A small roller chain drives the conveyor of our glass loader, and it needs a guard against fingers and splinters. Two flat side walls, 1.5 mm thick, are drawn already. Your part is the strip between them that closes the edge. The walls stand 51 mm apart inside and are welded to its edges.

Take the motor's shaft as the datum. The driven shaft lies 142 mm across and 275 mm up. Both sprockets are equal, and the chain's outside runs at a radius of 33 mm round each. Glass passes 320 mm above the datum and must never touch. Both shafts stay in place when the guard is taken off, so it has to lift away upward. A fence stands round the loader, and opening its gate stops the conveyor.

No load but a knock from a hand. One per machine, 60 a year.

Because the guard lifts off over two shafts, the strip must be open below. It goes up one side, over the top and down the other, and ends 42 mm below each shaft's axis. That leaves a mouth 51 mm wide along the chain's lower run, and a hand fits through it. From below only the fence keeps fingers off the chain, so the conveyor must never run with the gate open.

The tight spot is the top. The chain reaches 275 + 33 = 308 mm and the glass passes at 320. I put the outer face at 317, which leaves 3 mm to the glass and, inside the 1.5 mm sheet, 7.5 mm to the chain. Elsewhere there is more room, and the chain clears the strip by 13 mm or more. The long side slopes with the chain, so the guard stays slim.

It is one strip of DC01, 51 mm wide, laser-cut and bent four times with an inner radius of 1.5 mm. A 24 mm chamfer takes the upper corner off. For 60 a year a press brake is enough. Once the walls are welded on, the guard is powder-coated.

CAD program (CadQuery, mm):

```python
"""Feed guard band."""

import math
import cadquery as cq

CHAINS = {"06B": (9.525, 6.35, 4.1, 5.3, 13), "08B": (12.7, 8.5, 6, 7, 17), "20B": (31.75, 19, 13, 18, 114)}  # ISO 606: pitch, roller, half a plate's height, tooth width, width
GLASS_Z = 900


def chain_reach(chain, teeth, links, rise=0):
    """How far apart two shafts stand for a chain of so many links, square to their rise; rounded down for slack."""
    free, unequal = links - sum(teeth) / 2, (teeth[1] - teeth[0]) / 2 / math.pi
    centres = CHAINS[chain][0] / 4 * (free + math.sqrt(free ** 2 - 8 * unequal ** 2))
    return math.floor(math.sqrt(centres ** 2 - rise ** 2))


SHAFT_PITCH, SHAFTS = 300, 18
LOADER_Y = SHAFT_PITCH * (SHAFTS - 1) / 2
CROSS_TUBE = (80, 100, 5)
CROSS_Z = 300
STRINGER_TUBE = (60, 80, 4)
DECK_Z = CROSS_Z + CROSS_TUBE[1]
SHAFTS_Y = [SHAFT_PITCH * k - LOADER_Y for k in range(SHAFTS)]
ROLL_D = 90
SHAFT_Z = GLASS_Z - ROLL_D / 2
MOTOR_SHAFT = 15
CONVEYOR_TEETH = 19
GUARD_THICK = 1.5
GUARD_WIDTH = 54
GUARD_TOP = 42
GUARD_DROP = 45
GUARD_CHAMFER = 24
FEED_MOTOR_HEIGHT = 90
FEED_BED_THICK = 10
FEED_LINKS = 84
FEED_MOTOR_Z = DECK_Z + STRINGER_TUBE[1] + FEED_BED_THICK + FEED_MOTOR_HEIGHT
FEED_MOTOR_Y = SHAFTS_Y[MOTOR_SHAFT] - chain_reach("06B", [CONVEYOR_TEETH] * 2, FEED_LINKS, SHAFT_Z - FEED_MOTOR_Z)


def folded(path, thick, width):
    """Bent sheet: its outer face follows the path, which turns left at each bend; the inner radius is one thickness."""
    z0, z1 = width
    outer = [cq.Vector(*at) for at in path]
    ways = [(b - a).normalized() for a, b in zip(outer, outer[1:])]
    lefts = [cq.Vector(-way.y, way.x) for way in ways]
    mitres = [lefts[0], *((a + b) * (1 / (1 + a.dot(b))) for a, b in zip(lefts, lefts[1:])), lefts[-1]]
    inner = [at + mitre * thick for at, mitre in zip(outer, mitres)]
    sheet = cq.Workplane("XY", origin=(0, 0, z0)).polyline(outer + inner[::-1]).close().extrude(z1 - z0)
    for corners, radius in ((outer, 2 * thick), (inner, thick)):
        bends = [
            sheet.edges("|Z").edges(cq.selectors.NearestToPointSelector((at.x, at.y, (z0 + z1) / 2))).val()
            for at in corners[1:-1]
        ]
        sheet = sheet.newObject(bends).fillet(radius)
    return sheet


FEED_SHAFT = (SHAFTS_Y[MOTOR_SHAFT] - FEED_MOTOR_Y, SHAFT_Z - FEED_MOTOR_Z)  # from the motor's shaft
FEED_GUARD_HALF = 50


def feed_guard_outline(drop):
    (y, z), half = FEED_SHAFT, FEED_GUARD_HALF
    return [(y + half, z - drop), (y + half, z + GUARD_TOP - GUARD_CHAMFER), (y + half - GUARD_CHAMFER, z + GUARD_TOP), (y - 32, z + GUARD_TOP), (-half, 15), (-half, -drop)]


def make_feed_guard_band():
    """x runs across and y up from the motor's shaft; z runs along the shaft, from the outer face of one side wall."""
    return folded(feed_guard_outline(GUARD_DROP - 3), GUARD_THICK, (GUARD_THICK, GUARD_WIDTH - GUARD_THICK))


result = make_feed_guard_band()
```
